On each flank of a four-wheeled cleaning crawler, an upright plate closes the side and ties two drive pods together from outside. Measured in mm from mid-length and from the ground, it meets three M8 threads in each pod at (±158.6, 203.6), (±139.6, 170.7) and (±120.6, 137.8), two tie bars with M5 threads at (±65, 236), a 20 mm tube that passes through at (±154, 232), and a handle bracket with M6 bolts at (±33, 206) that lifts with 210 N. Behind it a foam float fills the side from 120 to 250 above the ground, and the plate keeps it in. Tyres of 200 mm diameter turn in the plate's own plane about (±250, 100); it works in sea water, and 60 are needed a year.

The tyres shape this plate. Its ends slope from (±135, 120) to (±195, 200), which passes the tyre with 4 mm to spare; square ends at x = ±195 would run into it.

Laser-cut 6061-T6 suits an outline of straight lines at 60 a year. With 8 mm of thickness the M8 countersinks, 4.5 mm deep, still leave a cylindrical seat below them, and the bracket's M6 bolts reach 6.4 mm into threads in the plate itself, so no nuts are needed behind it.

The tube passes through 21 mm holes, with 0.5 mm of play all round. Both faces have their outer edges chamfered by 0.5 mm before painting. Every hole is mirrored about mid-length, so the same plate fits either flank when turned round.

CAD program (OpenSCAD, mm):

```openscad
// Outer side plate, laid flat: x from mid-length, y up from the ground, z outward from its inner face.

$fn = 96;
eps = 0.01;

CLEAR_M5 = 5.5;  // ISO 273
CLEAR_M8 = 9;
SINK_M5 = 11.2;  // ISO 10642
SINK_M8 = 17.9;
EDGE = 0.5;  // lead-in chamfer

FRAME_X = 195;  // half length and height of the yellow frame
FRAME_TOP = 250;
PLATE = 8;
AXLE_X = 250;
TYRE_D = 200;
AXLE_Z = TYRE_D / 2;
POD_SLOPE = 30;
OUTER_MOUNTS = [[-131, 44], [-131, 6], [-131, -32]];  // a key reaches them past the tyre
RAIL_X = 154;
RAIL_Z = 232;
RAIL_HOLE = 21;
TIES = both_ends([[65, 236]]);
BRACKET_FEET = both_ends([[33, 206]]);
BRACKET_SCREW = 6;
FLOAT_BOTTOM = 120;
OUTER_OUTLINE = [[135, FLOAT_BOTTOM], [FRAME_X, 200], [FRAME_X, FRAME_TOP]];  // clears the tyres
OUTER_CORNER = 2;

OUTER_BOLTS = both_ends([for (p = OUTER_MOUNTS) pod_point(p)]);
RAIL_ENDS = both_ends([[RAIL_X, RAIL_Z]]);

function polar(r, angle, centre = [0, 0]) = centre + r * [cos(angle), sin(angle)];

function both_ends(points) = [for (side = [1, -1], p = points) [side * p.x, p.y]];

// Where a point of a front pod lies on the side plates.
function pod_point(p) = polar(p.y, 90 - POD_SLOPE, polar(p.x, -POD_SLOPE, [AXLE_X, AXLE_Z]));

module side_outline(half, corner, inset = 0) {
    last = len(half) - 1;
    offset(r = corner - inset)
        offset(delta = -corner)
            polygon(concat(half, [for (i = [last:-1:0]) [-half[i].x, half[i].y]]));
}

module blank() {
    hull() {
        linear_extrude(PLATE)
            side_outline(OUTER_OUTLINE, OUTER_CORNER, EDGE);
        translate([0, 0, EDGE])
            linear_extrude(PLATE - 2 * EDGE)
                side_outline(OUTER_OUTLINE, OUTER_CORNER);
    }
}

// Through holes, with 90 degree countersinks in the outer face where sink is given.
module drill(points, d, sink = 0) {
    for (p = points)
        translate([p.x, p.y, 0]) {
            translate([0, 0, -1])
                cylinder(d = d, h = PLATE + 2);
            if (sink > d) {
                depth = (sink - d) / 2;
                translate([0, 0, PLATE - depth])
                    cylinder(r1 = d / 2, r2 = sink / 2 + eps, h = depth + eps);
            }
        }
}

difference() {
    blank();
    drill(RAIL_ENDS, RAIL_HOLE);
    drill(OUTER_BOLTS, CLEAR_M8, SINK_M8);  // pod screws
    drill(TIES, CLEAR_M5, SINK_M5);  // tie bar screws
    drill(BRACKET_FEET, BRACKET_SCREW);  // bracket screws; threads are plain, at their major diameter
}
```
